- Last gear and output of a waterproof micro servo. z = 0 is its underside.
- Driven by a steel pinion: 9 teeth, module 0.3, 20 degrees, shift +0.5, axis 5.98 mm away, z -0.2 to 2.65. Ratio 31:9.
- Below: a 1.48 mm hardened sensor shaft, 1.2 mm over its flat from z 0.9, ending at z 2.2. It must follow without lost motion, and it carries the gear's lower end in a bush at z -5.15 to -2.75.
- Bush: 6 mm bore, z 3.6 to 5.1. O-ring 6 x 0.6 above it, in a 6.9 mm gland. The case ends at z 6.55.
- Horn: standard 25-tooth spline, 5.9 mm, ending at z 10.45; its M2.5 screw enters 5 mm.
- Case stops: faces at ±107 degrees from the line away from the pinion, radius 3.8 to 4.95, z 2.45 to 3.65. Travel must end at ±95.
- 0.44 N m in a jam, 0.11 for long. Its top gets wet.
- 30,000 a year.

Teeth, stop lug and spline must hold together at 0.44 N m, and the top stands in water. Stainless 420 hardens and resists rust. Metal injection moulding gives all three in one piece; a hob couldn't leave the solid stretch of rim under the lug.

The lug spans ±12 degrees, so it meets the stops at 95. It stands opposite the pinion at mid-travel, on a part of the rim that never meshes. The teeth, spaced at 31 to the full circle, are 2.3 mm wide.

The neck is ground to 5.98 mm for the bush and O-ring, and a short ramp at the spline's foot leads the ring onto it. A 6.8 mm shoulder stops 0.1 mm under the bush.

The socket is 0.015 mm tight on the shaft's flat, which removes lost motion. It is round for its first 0.9 mm, where the shaft bends most. The M2.5 thread is 5.7 mm deep, past the screw's tip.

CAD program (FreeCAD, mm):

```python
"""Output gear."""

import math

import FreeCAD as App
import Part
from FreeCAD import Vector

DECK = 15
FINE_LEAD_IN = 0.15
MESH_4 = (9, 31, 0.5)
MODULE, PRESSURE_ANGLE, BACKLASH = 0.3, 20, 0.02
BOTTOM_FACE, CENTRE_FACE, TOP_FACE, OUTPUT_FACE = 0.5, 1, 1.3, 2.3
WHEEL_GAP = 0.2
CASE_GAP = 0.15
END_PLAY = 0.1
BOTTOM_Z = DECK + CASE_GAP
CENTRE_Z = BOTTOM_Z + BOTTOM_FACE + WHEEL_GAP
TOP_Z = CENTRE_Z + CENTRE_FACE + WHEEL_GAP
OUTPUT_Z = TOP_Z + TOP_FACE + WHEEL_GAP
SHAFT_BORE = 1.5
BORE_PLAY = 0.02
SPLINE_TEETH, SPLINE_D, SPLINE_ROOT_D, SPLINE_Z, SPLINE_TOP, SPLINE_CHAMFER = 25, 5.9, 5.3, 25.4, 29, 0.3
THREAD_D, THREAD_PITCH, COUNTERSINK_D = 2.5, 0.45, 3.7
THREAD_DEPTH, DRILL_DEPTH = 5.7, 6.4
BUSH_BORE = 6
BUSH_Z = 22.15
NECK_D, NECK_RAMP, SHOULDER_D = BUSH_BORE - BORE_PLAY, 0.35, 6.8
LUG_HALF_ANGLE = 12
SHOULDER_TOP = BUSH_Z - END_PLAY
SOCKET_DEPTH, SOCKET_ROUND, SOCKET_PRESS = 2.3, 0.9, 0.015  # round at its mouth, where the shaft bends most, and tight on the flat
CORED_SOCKET = (0.1, 2.7)  # cored under size, and deeper for the chips
POT_SHAFT_D = SHAFT_BORE - BORE_PLAY
POT_FLAT = 1.2


def polar(r, angle, z=0):
    return Vector(r * math.cos(math.radians(angle)), r * math.sin(math.radians(angle)), z)


def socket(d, over_flat, depth):
    """A flatted shaft that is left round up to SOCKET_ROUND."""
    flat = Part.makeBox(d, 2 * d, depth - SOCKET_ROUND, Vector(over_flat - d / 2, -d, SOCKET_ROUND))
    return Part.makeCylinder(d / 2, depth).cut(flat)


def wheel_of(mesh):
    return mesh[1], -mesh[2], 1


def tip_diameter(teeth, shift, addendum):
    return MODULE * (teeth + 2 * (shift + addendum))


def gear_outline(teeth, shift, addendum):
    """Involute teeth with rounded roots, the first one on +x."""
    alpha = math.radians(PRESSURE_ANGLE)
    pitch_r = MODULE * teeth / 2
    base_r, tip_r = pitch_r * math.cos(alpha), tip_diameter(teeth, shift, addendum) / 2
    root_r = pitch_r + (shift - 1.25) * MODULE
    thickness = MODULE * (math.pi / 2 + 2 * shift * math.tan(alpha)) - BACKLASH

    def half_angle(r):
        roll = math.acos(min(base_r / r, 1))
        return math.degrees(thickness / (2 * pitch_r) + math.tan(alpha) - alpha - math.tan(roll) + roll)

    flank = [(r, half_angle(r)) for r in (base_r, (base_r + tip_r) / 2, tip_r)]
    step = 360 / teeth
    arcs = []
    for k in range(teeth):
        rising = [polar(r, k * step - a) for r, a in flank]
        falling = [polar(r, k * step + a) for r, a in reversed(flank)]
        arcs.append(Part.Arc(*rising))
        arcs.append(Part.Arc(rising[-1], polar(tip_r, k * step), falling[0]))
        arcs.append(Part.Arc(*falling))
        arcs.append(Part.Arc(falling[-1], polar(root_r, (k + 0.5) * step), polar(base_r, (k + 1) * step - flank[0][1])))
    return Part.Face(Part.Wire([arc.toShape() for arc in arcs]))


def spline_outline(z):
    step = 360 / SPLINE_TEETH
    tooth = [(SPLINE_ROOT_D, -0.42), (SPLINE_D, -0.12), (SPLINE_D, 0.12), (SPLINE_ROOT_D, 0.42)]  # diameter, share of a pitch
    points = [polar(d / 2, (k + share) * step, z) for k in range(SPLINE_TEETH) for d, share in tooth]
    return Part.Face(Part.makePolygon(points + points[:1]))


def make_output_blank():
    """The output gear as it is sintered, save that its neck has the ground size; z = 0 is its underside."""
    spline_z, top = SPLINE_Z - OUTPUT_Z, SPLINE_TOP - OUTPUT_Z
    spline = spline_outline(spline_z).extrude(Vector(0, 0, top - spline_z))
    spline = spline.common(Part.makeCone(1.5 * SPLINE_D, SPLINE_D / 2 - SPLINE_CHAMFER - 0.05, SPLINE_D + SPLINE_CHAMFER,
                                         Vector(0, 0, top - SPLINE_CHAMFER - SPLINE_D)))
    neck = Part.makeCylinder(NECK_D / 2, spline_z)
    # A ramp at the spline's foot leads the O-ring onto the neck
    ramp = Part.makeCone(NECK_D / 2, SPLINE_ROOT_D / 2 - 0.05, NECK_RAMP, Vector(0, 0, spline_z))
    shoulder = Part.makeCylinder(SHOULDER_D / 2, SHOULDER_TOP - OUTPUT_Z)
    wheel = gear_outline(*wheel_of(MESH_4)).extrude(Vector(0, 0, OUTPUT_FACE))
    # The stop lug stands on a solid stretch of the rim, where no tooth ever meshes
    lug = Part.makeCylinder(tip_diameter(*wheel_of(MESH_4)) / 2, SHOULDER_TOP - OUTPUT_Z,
                            Vector(0, 0, 0), Vector(0, 0, 1), 2 * LUG_HALF_ANGLE)
    lug = lug.rotated(Vector(0, 0, 0), Vector(0, 0, 1), -LUG_HALF_ANGLE)
    blank = wheel.multiFuse([shoulder, lug, neck, ramp, spline]).removeSplitter()

    cored_d = POT_SHAFT_D - CORED_SOCKET[0]
    blank = blank.cut(socket(cored_d, POT_FLAT - CORED_SOCKET[0], CORED_SOCKET[1]))
    # The lead-in at the mouth of the socket
    lead_in = FINE_LEAD_IN + CORED_SOCKET[0] / 2
    return blank.cut(Part.makeCone(cored_d / 2 + lead_in, cored_d / 2, lead_in))


core_d = THREAD_D - THREAD_PITCH
top = SPLINE_TOP - OUTPUT_Z
gear = make_output_blank()
# Socket for the sensor's flatted shaft, and the thread for the horn's screw
gear = gear.cut(socket(POT_SHAFT_D, POT_FLAT - SOCKET_PRESS, SOCKET_DEPTH))
gear = gear.cut(Part.makeCylinder(THREAD_D / 2, THREAD_DEPTH, Vector(0, 0, top - THREAD_DEPTH)))
gear = gear.cut(Part.makeCone(0, COUNTERSINK_D / 2, COUNTERSINK_D / 2, Vector(0, 0, top - COUNTERSINK_D / 2)))
gear = gear.cut(Part.makeCylinder(core_d / 2, DRILL_DEPTH, Vector(0, 0, top - DRILL_DEPTH)))
gear = gear.cut(Part.makeCone(0, core_d / 2, 0.3 * core_d, Vector(0, 0, top - DRILL_DEPTH - 0.3 * core_d)))

result = gear
Part.show(result)
```
